Design the seat that ties a small robot arm to a kiosk's frame.

- Datum: the arm's vertical axis, at the level of the frame's top face.
- Frame: two parallel 40 mm square steel tubes, inner faces 80 mm either side of the axis, tops at datum level, 567 mm long.
- A 1.5 mm deck sheet lies on top, and the arm's 140 mm round foot stands on that.
- Arm foot: four M6 screws on a 120 mm circle, at 45° to the tubes. Two 6 mm dowels on the same circle, on the line square to the tubes, stand 10 mm deep in this part.
- The arm's cable comes up through the middle; the deck's hole there is 60 mm.
- The screws end 8.5 mm below the datum. There is no access for nuts.
- Load: 14 kg, and a tilting moment of 70 N m in any direction.
- Needed: 120 a year.

The arm must come back to the same place after service, so this piece needs threads and dowel holes in one solid plate. I cut it by laser from 12 mm S235, 160 x 200 mm. The 160 fills the gap between the tubes, and the two 200 mm edges are welded to them with the top flush.

Thickness follows from the dowels: 10 mm of each is held, with 2 mm to spare. The M6 screws get 8.5 mm of thread, well over one diameter. Bending doesn't decide it. Across the 60 mm cable hole 140 mm of width is left, with a section modulus of 140 x 12² / 6 = 3360 mm³; half of the 70 N m gives about 10 MPa.

The four threads are tapped and the two dowel holes reamed in one jig, so their pattern doesn't depend on the laser's edge.

The model, in build123d:

```python
"""Arm plate."""

import math
from functools import cache
from build123d import *

TUBE = 40
HALF = TUBE / 2
ARM_RAIL_X = 100
ARM_PLATE = (2 * (ARM_RAIL_X - HALF), 200, 12)
FOOT_CIRCLE = 120
ARM_WAY = 60
Z = Vector(0, 0, 1)
FROM_BASE = (Align.CENTER, Align.CENTER, Align.MIN)
CUT = Mode.SUBTRACT


def boss(d, points, way, length, mode=Mode.ADD):
    with Locations(*[Plane(p, z_dir=way) for p in points]):
        Cylinder(d / 2, length, align=FROM_BASE, mode=mode)


def hole(d, points, way, depth):
    boss(d, points, way, depth, CUT)


def pad(plane, size, r, depth, at=((0, 0),), mode=Mode.ADD):
    """Rounded rectangles on a plane, extruded along its normal."""
    with BuildSketch(plane) as outline:
        with Locations(*at):
            RectangleRounded(size[0], size[1], r)
    extrude(outline.sketch, amount=depth, dir=plane.z_dir, mode=mode)


def polar(r, degrees, z=0):
    return Vector(r * math.cos(math.radians(degrees)), r * math.sin(math.radians(degrees)), z)


def circle(d, count, z, first=0):
    return [polar(d / 2, first + k * 360 / count, z) for k in range(count)]


@cache
def make_arm_plate():
    with BuildPart() as part:
        pad(Plane.XY.offset(-ARM_PLATE[2]), ARM_PLATE, 2, ARM_PLATE[2])
        hole(ARM_WAY, [(0, 0, 0)], -Z, ARM_PLATE[2])
        hole(6, circle(FOOT_CIRCLE, 4, 0, 45) + circle(FOOT_CIRCLE, 2, 0), -Z, ARM_PLATE[2])  # four threads and two dowels
    return part.part


result = make_arm_plate()
```
